- Lower body of a folding camera quadcopter; everything else mounts on it. 100,000 a year.
- Datum: ground z = 0, centreline x = 0, nose toward −y; mm.
- Four arm rings turn about vertical axes at x ±24: front y −33.5, ring from z 36.2 to 42.5; rear y 35.5, ring from z 16.7 to 23.0. Bore 4.75. Open, the front arms point 29° ahead of square and the rear arms 27° behind it; folded, all lie along the body. Each arm brings 64 N mm of bending from its rotor, and up to 450 N mm in a hard landing.
- Folded rear rotors pass under the front hinges, up to z 33.2.
- Battery, 28 wide, z 13.9 to 26.9, slides in from the tail to y −8 and pushes forward on its plug, which hangs under the main board on the deck. Its latch hooks two barbs into the belly at y 53.5, with a thumb pad 9 wide between them.
- Deck rests at z 27.2, screws at (±15.4, −22) and (±17.4, 48).
- Camera tray meets the belly at z 12.5, screws at (±10, −38.5) and (±14, −14).
- Upper shell closes from above, and 1.7 mm hinge screws pull it down. Its ribs hold the arm rings down, and 1.4 mm screws at (±23.3, −56) hold its nose.
- Nose bezel meets the tub at y −60, screws at x ±6, z 43.8.
- Cheek cap, over the camera's pivots, has two tongues at x ±14.9 that enter the front wall at y −44 and bear upward at z 20.2.
- The tail also stands on the ground. Falls and hard landings happen.

One ABS moulding, drawn vertically, holds all these positions to each other without assembly error. The general wall is 1.2 mm.

The front hinges stand on shoulders whose underside is at z 33.6, which leaves the folded rotors 0.4 mm while the arm is level. The ring has 0.03 mm of end play below and above, and across 11.2 mm that lets the motor, 79 mm out, rise 0.4 mm. A lifted arm can therefore brush the shoulder as it folds; it still passes, because it gives way downward as far. Each hinge is a 4.6 mm post, 0.15 mm under the ring's bore, with a 2 mm hole for the screw that pulls the upper shell down. An 11.2 mm pad, trimmed at the front hinges to the shoulder's width, ends 0.03 mm below the ring. It pushes up on one edge of the ring while the shell's ribs push down on the other, and together they take the arm's bending as a couple of about 6 N in flight and 40 N in a hard landing. The hinge screw brings the shell's share back to the tub.

Low runners carry the battery at z 13.85, so it slides on two lines and not on the whole floor. A buttressed bulkhead at y −9.4 takes the plug's push. Its notch is open at the top, so the plug can drop in from above.

The arm slots and the battery's mouth lean 3°, because cavity and core shut on each other there. Two hollow feet at (±13.5, 40.5) reach the ground.

CAD program (FreeCAD, mm):

```python
"""Tub."""

import math
import FreeCAD as App
import Part
from FreeCAD import Vector

WALL = 1.2
DRAFT = 1.0
RIB_DRAFT = 0.6
SMALL_PILOT = 1.1
SMALL_CLEAR = 1.6
SMALL_POCKET = 3.0
SMALL_BOSS = 3.4
SMALL_CUP = 4.9
LARGE_CLEAR = 2.0
LARGE_POCKET = 3.5
PILOT_DEPTH = 4.7
LEAD_IN = 0.3
DOWEL_D, DOWEL_H, SEAT_PLAY = 1.5, 1.5, 0.15  # what locates one moulding on the next
RELIEF = 0.2  # depth of styling panels and seams
CORNER_R = 0.6
ROOT_R = 0.4
SHUT_OFF = 3.0  # lean of the steps and notches in a rim, where the cavity shuts on the core
BELLY_Z, HIP_Z, SEAM_Z, SHOULDER_Z, ARCH_Z = 12.5, 23.3, 36.0, 33.6, 39.0
NOSE_Y, FRONT_Y, STEP_Y, TAIL_Y, FLANK_X = -60.0, -44.0, 21.5, 58.0, 20.6
HULL = [(18.6, FRONT_Y, 1.5), (FLANK_X, -41, 3), (FLANK_X, 30, 0)]
HOLD = [(FLANK_X, FRONT_Y, 4.4), HULL[-1]]  # inside, the hull's front corners are round
HIP = [(17, 21.8, 0), (32.4, 32, 2.5), (23.5, TAIL_Y, 7)]
SHOULDER = [(26.3, NOSE_Y, 2), (28.6, -48, 20), (28.6, -20, 8), (16.6, -0.5, 0)]
FOOT, CHINE_VENT = (13.5, 40.5), (17.6, 18.9, 7.0, 9.5)
NOSE_SCREW, NOSE_BOSS_Z = (23.3, -56), 37.6
BEZEL_SCREW = (6.0, 43.8)  # x, z
BAY = (12.0, -35.5, -16.0)  # opening for the video module: half width, from y, to y
TRAY_SCREWS = [(10, -38.5), (14, -14)]
DECK_SCREWS = [(15.4, -22), (17.4, 48)]
DECK_Z = 27.2
BULKHEAD_Y, DECK_TAB_Y, GUIDE_END, FLANK_RIBS = -9.4, 8.0, 33.0, (0, 17)
RUNNER_X, RUNNER_PLAY, RUNNER_RAMP = (11.5, 12.5), 0.05, 3.0  # the battery slides between runners on floor and deck
BELLY_PANEL, GRILLE_X, GRILLE_Y, BELLY_SEAM_Y = (3.2, 13.0, -3.0, 24.0), (4.2, 6.4, 8.6, 10.8), (17.5, 22.5), 45.5
HINGE_X, FRONT_HINGE_Y, REAR_HINGE_Y = 24.0, -33.5, 35.5
FRONT_Z, REAR_Z, FRONT_SWEEP, REAR_SWEEP = 32.5, 13.0, 29.0, 27.0
NECK_Z, NECK_TOP, NECK_PLAY = 3.7, 10.0, 0.2
BEAM = [(1.6, -3.9, 0), (17.5, 2.2, 8), (73, 2.7, 0), (73, 11.3, 0), (13.2, 11.8, 12), (-1.8, 3.8, 0)]
SLEEVE_D = 6.7
POST_D = 4.6
THRUST_D = 11.2
END_PLAY = 0.03
STOP, STOP_T, STOP_H = (7.8, 11.0), 2.2, 2.6  # front stop block, along the neck
TILT_Z = 16.7
TONGUE_X = (13.7, 16.1)
TONGUE_H = 3.5
TRAY_DOWEL = (14.2, -30.0)
PACK_X = 14.0
PACK_Z = (13.9, 26.9)
PACK_PLAY = 0.25
LATCH_X = 8.5
LATCH_PLAY = 0.35
BARB_Y = (50.5, 53.5)
PAD_X = 4.5
PAD_Y = (51.5, 56.5)
PACK_BOARD = (25.0, 19.0, 0.8)
PACK_BOARD_Z = 21.5
PLUG_NECK = 7.5
SLOPE, LEAN = math.tan(math.radians(DRAFT)), math.tan(math.radians(SHUT_OFF))
UP = Vector(0, 0, 1)
DOWN = Vector(0, 0, -1)
FRONT_ARM = App.Placement(Vector(-HINGE_X, FRONT_HINGE_Y, FRONT_Z), App.Rotation(UP, 180 + FRONT_SWEEP))  # the right front and the left rear arm have the same hand
REAR_ARM = App.Placement(Vector(HINGE_X, REAR_HINGE_Y, REAR_Z), App.Rotation(UP, REAR_SWEEP))
SILL = PACK_BOARD_Z + PACK_BOARD[2]


def whole(half):
    """An outline from its left half."""
    return [*half, *((-x, y, r) for x, y, r in reversed(half))]


def oblong(x0, x1, y0, y1, r=0.0):
    return [(x0, y0, r), (x1, y0, r), (x1, y1, r), (x0, y1, r)]


def placed(corners, place):
    """An outline drawn in the frame of an arm, as it lies in the tub."""
    points = [place.multVec(Vector(x, y, 0)) for x, y, _ in corners]
    return [(p.x, p.y, r) for p, (*_, r) in zip(points, corners)]


def outline(corners, z, inset=0.0):
    """The wire at height z through corners (x, y, radius), counter-clockwise, moved inward by inset; rounded corners keep a radius of at least 0.2."""
    points, turns = [Vector(x, y, z) for x, y, _ in corners], []
    for k, (point, (*_, r)) in enumerate(zip(points, corners)):
        a, b = (point - points[k - 1]).normalize(), (points[(k + 1) % len(points)] - point).normalize()
        bend = math.atan2(a.cross(b).z, a.dot(b))
        corner = point + Vector(-a.y - b.y, a.x + b.x, 0) * (inset / (1 + a.dot(b)))
        radius = r and max(r - inset * math.copysign(1, bend), 0.2)
        run = radius * math.tan(abs(bend) / 2)
        turns.append((corner - a * run, corner + (b - a).normalize() * (radius / math.cos(bend / 2) - radius), corner + b * run))
    edges = []
    for k, (start, middle, end) in enumerate(turns):
        edges.append(Part.LineSegment(turns[k - 1][2], start).toShape())
        if corners[k][2]:
            edges.append(Part.Arc(start, middle, end).toShape())
    return Part.Wire(edges)


def blend(*sections):
    """A loft through sections (corners, height, inset)."""
    return Part.makeLoft([outline(corners, z, inset) for corners, z, inset in sections], True, True)


def stack(corners, *levels):
    """One outline lofted through levels (height, inset)."""
    return blend(*((corners, z, inset) for z, inset in levels))


def prism(corners, z0, z1, draft=DRAFT, inset=0.0):
    """An outline at z0, extruded to z1; it narrows by the draft, or widens if that is negative."""
    return stack(corners, (z0, inset), (z1, inset + abs(z1 - z0) * math.tan(math.radians(draft))))


def rib(x0, x1, y0, y1, tip, root):
    """A rib that has these sizes at its tip."""
    return prism(oblong(x0, x1, y0, y1), tip, root, -RIB_DRAFT)


def brick(x0, x1, y0, y1, z0, z1):
    return Part.makeBox(x1 - x0, y1 - y0, z1 - z0, Vector(x0, y0, z0))


def peg(x, y, z0, z1, d, draft=RIB_DRAFT):
    """A pin or cored hole of diameter d at z0 that narrows toward z1."""
    foot, way, length = Vector(x, y, z0), UP if z1 > z0 else DOWN, abs(z1 - z0)
    if draft:
        return Part.makeCone(d / 2, d / 2 - length * math.tan(math.radians(draft)), length, foot, way)
    return Part.makeCylinder(d / 2, length, foot, way)


def boss(x, y, tip, root, d):
    """A boss of diameter d at its tip."""
    return peg(x, y, tip, root, d, -RIB_DRAFT)


def pilot(x, y, mouth, way, depth=PILOT_DEPTH, d=SMALL_PILOT):
    """The hole for a self-tapping screw."""
    return peg(x, y, mouth, mouth + way * depth, d, 0)


def counterbore(x, y, mouth, seat, end, pocket=SMALL_POCKET, clear=SMALL_CLEAR):
    """The pocket for a screw's head, and its clearance hole."""
    return [boss(x, y, seat, mouth, pocket), peg(x, y, seat, end, clear, RIB_DRAFT if abs(end - seat) > 3 else 0)]


def spigot_seat(x, y, mouth, way, d, height):
    """The hole for a locating pin; the tray's pins pass through the floor."""
    return peg(x, y, mouth, mouth + way * height, d + SEAT_PLAY, 0)


def wedge(corners, x0, x1):
    """A side view of corners (y, z), drawn from x0 to x1."""
    points = [Vector(x0, y, z) for y, z in corners]
    return Part.Face(Part.makePolygon(points + points[:1])).extrude(Vector(x1 - x0, 0, 0))


def polar(r, angle):
    return r * math.cos(math.radians(angle)), r * math.sin(math.radians(angle))


def twins(*solids):
    """Left-hand features with their right-hand copies."""
    return [*solids, *(s.mirror(Vector(0, 0, 0), Vector(1, 0, 0)) for s in solids)]


def one(shape):
    return max(shape.Solids, key=lambda s: s.Volume)


def halfway(edge):
    """The parameter at the middle of an edge."""
    return edge.getParameterByLength(edge.Length / 2)


def creases(solid, side):
    """The edges at which a solid's faces meet in a ridge (1) or in a hollow (-1)."""
    normals, found = {}, []
    for face in solid.Faces:
        surface = face.Surface
        for edge in face.Edges:
            if edge.Degenerated:
                continue
            middle, key = halfway(edge), edge.hashCode()
            normal = face.normalAt(*surface.parameter(edge.valueAt(middle)))
            along = edge.tangentAt(middle) * (-1 if edge.Orientation == "Reversed" else 1)
            if key in normals and side * along.cross(normal).dot(normals[key]) > 0.3:
                found.append(edge)
            normals[key] = normal
    return found


def eased(room, mouth, radius=CORNER_R):
    """A room with its corners rounded, but for those round its mouth, which faces that way."""
    rim = max(room.Faces, key=lambda face: face.CenterOfMass.dot(mouth)).Edges
    return room.makeFillet(radius, [edge for edge in creases(room, 1) if not any(edge.isSame(e) for e in rim)])


def hollows(piece, half_width, y0, y1, z0, z1):
    """The inside corners of a piece whose middles lie in this box."""
    within = lambda p: abs(p.x) < half_width and y0 < p.y < y1 and z0 < p.z < z1
    return [edge for edge in creases(piece, -1) if within(edge.valueAt(halfway(edge)))]


def hull(wall=0.0):
    """The tub between the flanks, with its chamfered chine; with a wall, the room inside."""
    return stack(whole(HOLD if wall == WALL else HULL), (BELLY_Z + wall, 3.2 + 0.3 * wall), (BELLY_Z + 2 + wall / 2, (SEAM_Z - BELLY_Z - 2) * SLOPE + wall), (SEAM_Z, wall))


def hip_floor(wall=0.0):
    """The lower half of the tail, which spreads into the rear hinge lugs."""
    return stack(whole(HIP), (BELLY_Z + wall, 1.6 + 0.4 * wall), (BELLY_Z + 1.2 + wall / 2, (HIP_Z - BELLY_Z - 1.2) * SLOPE + wall), (HIP_Z, wall))


def arch(wall=0.0, front=NOSE_Y - 2):
    """The hollow under the nose, above the camera; with a wall, the hump over it."""
    back, low = FRONT_Y - 0.3 + 1.3 * wall, SEAM_Z if wall == WALL else SHOULDER_Z - 0.6
    half = lambda z: 20 + 1.5 * wall - 1.05 * (z - SHOULDER_Z)
    return blend((oblong(-half(low), half(low), front, back), low, 0), (oblong(-half(ARCH_Z + wall), half(ARCH_Z + wall), front + 0.1, back - 0.1), ARCH_Z + wall, 0))


def shoulder_pocket():
    """The hollow of the left shoulder"""
    return prism([(FLANK_X + 0.05, -27.5, 1), (27.2, -27.5, 1), (27.2, -21, 6), (FLANK_X + 0.05, -10.3, 0.5)], SEAM_Z, SHOULDER_Z + WALL)


def seam_step():
    """The seam steps down to the hips: what lies above its low part."""
    return prism(oblong(-70, 70, STEP_Y, 100), HIP_Z, 80, -SHUT_OFF)


def arm_slot(arm, sweep, z0, z1, draft, bears):
    """The slot in which an arm swings: its ends lie along the open and the folded neck, and stop it at the height where it bears."""
    turn = App.Rotation(UP, -90 - sweep)
    inner, outer = [turn.multVec(Vector(x, y, 0)) for x, y, _ in BEAM[:2]], [Vector(x, y, 0) for x, y, _ in BEAM[:-3:-1]]
    fan = [outer[0], inner[0], inner[0] + (inner[1] - inner[0]) * 1.5, Vector(20, -25, 0), outer[0] + (outer[1] - outer[0]) * 1.3]
    return prism(placed([(p.x, p.y, 0) for p in fan], arm), arm.Base.z + z0, arm.Base.z + z1, draft, bears * SLOPE - (bears - z0) * LEAN - 0.03)


def rear_slots():
    return twins(arm_slot(REAR_ARM, REAR_SWEEP, NECK_Z - NECK_PLAY, HIP_Z - REAR_Z + 0.5, -SHUT_OFF, NECK_Z - NECK_PLAY))


def tunnel_mouth():
    """The lower half of the tail's opening for the battery."""
    return prism(oblong(-PACK_X - PACK_PLAY, PACK_X + PACK_PLAY, TAIL_Y - 5, TAIL_Y + 2), BELLY_Z + WALL, HIP_Z + 1, -SHUT_OFF)


def cheek_windows():
    """The tongues of the cheek cap bear on their tops; the camera's leads pass under the right one."""
    return twins(prism(oblong(TONGUE_X[0] - 0.1, TONGUE_X[1] + 0.1, FRONT_Y - 2, FRONT_Y + 4.2), TILT_Z + TONGUE_H + 0.05, BELLY_Z - 1, -SHUT_OFF))


def hinges():
    """Left hinges: x, y and the height of the arm's underside."""
    return [(HINGE_X, FRONT_HINGE_Y, FRONT_Z), (HINGE_X, REAR_HINGE_Y, REAR_Z)]


def thrust_pads():
    """The left pads on which the knuckles run: a disc on the shoulder, and a ring and a boss in the hip"""
    (front_x, front_y, front_z), (x, y, z) = hinges()
    top, root = z + NECK_Z - END_PLAY, BELLY_Z + WALL - 0.3
    disc = peg(front_x, front_y, SEAM_Z - 0.5, front_z + NECK_Z - END_PLAY, THRUST_D, 0).common(brick(FLANK_X - WALL + 0.05, SHOULDER[1][0] - 0.1, -60, 0, 0, 60))
    corner = prism([(x + u, y + v, 0) for u, v in ((0, 0), polar(12, -85), polar(16, -20), polar(12, 45))], z + NECK_Z - NECK_PLAY - 0.1, root, 0).common(hip_floor(WALL / 2))
    ring = boss(x, y, top, root, THRUST_D).fuse(one(corner)).removeSplitter().cut(peg(x, y, top, root, THRUST_D - 2.2, 0))
    return [one(disc), one(ring), boss(x, y, top, root, SLEEVE_D)]


def runner(z, face, y0, y1):
    """A rail for the battery on the left, from a wall at z to its face, with a ramp at the tail."""
    root = 2 * z - face
    return wedge([(y0, root), (y1, root), (y1, z), (y1 - RUNNER_RAMP, face), (y0, face)], *RUNNER_X)


def hinge_seat(z):
    """Where the head of a hinge screw bears."""
    return z + NECK_Z - 1.2


floor, guide = BELLY_Z + WALL, PACK_X + PACK_PLAY
tub = stack(whole(SHOULDER), (SHOULDER_Z, 1.7), (SEAM_Z - 1, SLOPE), (SEAM_Z, 0))  # shoulders, which carry the front arms
tub = tub.cut(wedge([(NOSE_Y - 1, 30), (FRONT_Y - 2, 30), (FRONT_Y - 2, SHOULDER_Z), (NOSE_Y - 1, SEAM_Z - 1.15)], -30, 30)).removeSplitter()
tub = tub.cut(twins(eased(shoulder_pocket(), UP, ROOT_R))).removeSplitter()
tub = tub.fuse([arch(WALL, NOSE_Y), *twins(prism(oblong(15, 21.8, NOSE_Y + 0.05, NOSE_Y + 1.35), SEAM_Z - 0.3, ARCH_Z - 0.2, RIB_DRAFT))]).removeSplitter()  # with a sill under each lamp
tub = tub.cut(eased(arch(), DOWN)).removeSplitter()
tub = tub.fuse([hull(), hip_floor()]).removeSplitter()
tub = tub.cut([eased(hull(WALL), UP), eased(hip_floor(WALL), UP)]).removeSplitter()
tub = tub.cut(seam_step()).removeSplitter()
tub = tub.makeFillet(CORNER_R, hollows(tub, FLANK_X + 1, FRONT_Y - 0.2, 0, SHOULDER_Z - 1, SEAM_Z - 0.2))  # under the shoulders
tub = tub.makeFillet(CORNER_R, hollows(tub, FLANK_X + 1, STEP_Y + 1, TAIL_Y, BELLY_Z, HIP_Z))  # where the hips leave the flanks
tub = tub.cut([*rear_slots(), tunnel_mouth(), *cheek_windows()]).removeSplitter()
foot = lambda w, front, back, r: oblong(FOOT[0] - w, FOOT[0] + w, FOOT[1] - front, FOOT[1] + back, r)
tub = tub.fuse(twins(blend((foot(1.3, 1.5, 1.5, 0.8), 0, 0.5), (foot(1.3, 1.5, 1.5, 0.8), 0.7, 0), (foot(2.1, 4.5, 4.5, 0.8), BELLY_Z + 0.3, 0)),
                     prism(foot(2.4, 4.7, 5, 0.8), BELLY_Z - 1.4, BELLY_Z + 0.3, -5))).removeSplitter()  # belly feet on their plinths
tub = tub.cut(twins(blend((foot(0.65, 1.6, 1.6, 0.4), 6, 0), (foot(1, 3.4, 3.4, 0.4), floor + 0.5, 0)))).removeSplitter()
# hinge posts on their pads
tub = tub.fuse(twins(*thrust_pads())).removeSplitter()
for x, y, z in hinges():
    tip = z + NECK_TOP + END_PLAY
    tub = tub.fuse(twins(peg(x, y, z + NECK_Z - END_PLAY, tip - LEAD_IN, POST_D), peg(x, y, tip - LEAD_IN, tip, POST_D - 0.14, 45))).removeSplitter()
# the open stops: a block beside each front neck, and a rib behind the end of each rear slot
(x0, y0, _), (x1, y1, _) = BEAM[:-3:-1]
along_neck = App.Placement(Vector(x0, y0, 0), App.Rotation(UP, math.degrees(math.atan2(y1 - y0, x1 - x0))))
block = prism(placed(oblong(*STOP, -0.03, STOP_T), FRONT_ARM * along_neck), FRONT_Z + NECK_Z - 1, FRONT_Z + NECK_Z + STOP_H)
tub = tub.fuse(twins(block, one(rib(DECK_SCREWS[1][0] + 1, 32, DECK_SCREWS[1][1] - 1.2, DECK_SCREWS[1][1], HIP_Z - 0.2, floor - 0.3).common(hip_floor(WALL / 2))))).removeSplitter()
# battery tunnel and its bulkhead
inner, outer, face, back = guide + 0.15, guide + 1.15, BULKHEAD_Y - 0.1, BULKHEAD_Y - 1.1
tub = tub.fuse(prism(whole([(outer, back, CORNER_R + 1), (outer, GUIDE_END, 0), (inner, GUIDE_END, 0), (inner, face, CORNER_R + 0.2)]), DECK_Z, floor - 0.3, -RIB_DRAFT)).removeSplitter()
tub = tub.fuse(twins(rib(9.4, 10.6, BAY[2] + 0.6, BULKHEAD_Y - 0.5, SILL + 2, floor - 0.3))).removeSplitter()  # buttresses
tub = tub.makeFillet(ROOT_R, hollows(tub, outer + 0.5, BAY[2], GUIDE_END + 1, floor - 0.1, SILL))
tub = tub.cut(brick(-outer - 1, outer + 1, back - 1, face + 1, DECK_Z - 0.3, DECK_Z + 1)).removeSplitter()  # the deck clears the bulkhead
tub = tub.cut(stack(oblong(-PLUG_NECK - PACK_PLAY, PLUG_NECK + PACK_PLAY, BULKHEAD_Y - 2, BULKHEAD_Y + 1), (SILL - PACK_PLAY, 0), (DECK_Z - 1, -0.07), (DECK_Z, -1))).removeSplitter()  # the plug drops into this notch
tub = tub.fuse(twins(runner(floor, PACK_Z[0] - RUNNER_PLAY, BULKHEAD_Y - 0.5, TAIL_Y - 7))).removeSplitter()
# bosses for the deck, the camera tray, the nose screws and the bezel; tabs that locate the upper shell
tub = tub.fuse(twins(*(boss(x, y, DECK_Z, floor - 0.3, SMALL_BOSS) for x, y in DECK_SCREWS), *(boss(x, y, BELLY_Z + PILOT_DEPTH + 1, floor - 0.3, SMALL_BOSS) for x, y in TRAY_SCREWS),
                     boss(*NOSE_SCREW, NOSE_BOSS_Z, SEAM_Z - 0.5, SMALL_CUP))).removeSplitter()
tub = tub.fuse(twins(*(one(rib(FLANK_X - 3, FLANK_X, y - 0.5, y + 0.5, SEAM_Z, floor).common(hull(WALL / 2))) for y in FLANK_RIBS))).removeSplitter()
tub = tub.makeFillet(ROOT_R, hollows(tub, FLANK_X, FLANK_RIBS[0] - 1, FLANK_RIBS[1] + 1, BELLY_Z + 5, SEAM_Z - 1))
tub = tub.fuse(twins(stack(oblong(inner, outer, DECK_TAB_Y - 2, DECK_TAB_Y + 2), (DECK_Z, 0), (DECK_Z + 0.8, 0), (DECK_Z + 1.1, 0.2)))).removeSplitter()  # tabs that locate the deck
tub = tub.fuse(twins(*(prism(oblong(FLANK_X - 2.9, FLANK_X - WALL - 0.15, y - 0.48, y + 0.48), SEAM_Z, SEAM_Z + 1.8) for y in FLANK_RIBS))).removeSplitter()
tub = tub.fuse(prism(oblong(-10, 10, NOSE_Y + 0.1, NOSE_Y + 1.4), ARCH_Z + 0.5, BEZEL_SCREW[1] + 2.2, RIB_DRAFT)).removeSplitter()
tub = tub.cut(twins(prism(oblong(BEZEL_SCREW[0] - SMALL_CLEAR / 2, BEZEL_SCREW[0] + SMALL_CLEAR / 2, NOSE_Y - 1, NOSE_Y + 3), BEZEL_SCREW[1] - SMALL_CLEAR / 2, 48, -DRAFT))).removeSplitter()
# holes
holes = [*counterbore(*NOSE_SCREW, SHOULDER_Z, NOSE_BOSS_Z - 1.2, NOSE_BOSS_Z + 0.1), *(pilot(x, y, DECK_Z, -1) for x, y in DECK_SCREWS), *(pilot(x, y, BELLY_Z, 1) for x, y in TRAY_SCREWS),
         spigot_seat(*TRAY_DOWEL, BELLY_Z, 1, DOWEL_D, DOWEL_H), brick(*CHINE_VENT, BELLY_Z - 1, floor + 2),
         prism(oblong(*BELLY_PANEL, 0.8), BELLY_Z - 1, BELLY_Z + RELIEF, 0), *(prism(oblong(x - 0.5, x + 0.5, *GRILLE_Y, 0.45), BELLY_Z, floor + 0.1, 0) for x in GRILLE_X)]
for x, y, z in hinges():
    holes += counterbore(x, y, z - 1, hinge_seat(z), z + NECK_TOP + 1, LARGE_POCKET, LARGE_CLEAR)
tub = tub.cut(twins(*holes)).removeSplitter()
tub = tub.cut([prism(oblong(-BAY[0], BAY[0], *BAY[1:], 1.5), BELLY_Z - 1, floor + 1, 0), brick(-FOOT[0] + 3, FOOT[0] - 3, BELLY_SEAM_Y - 0.4, BELLY_SEAM_Y + 0.4, BELLY_Z - 1, BELLY_Z + RELIEF),
               brick(-LATCH_X - 0.5, LATCH_X + 0.5, BARB_Y[0] - 0.6, BARB_Y[1] + LATCH_PLAY, BELLY_Z - 1, floor + 0.1),  # the latch's catch, and the notch for its thumb pad
               brick(-PAD_X - 0.55, PAD_X + 0.55, PAD_Y[0] - 0.6, TAIL_Y + 1, BELLY_Z - 1, floor + 0.1)]).removeSplitter()

result = tub
Part.show(result)
```
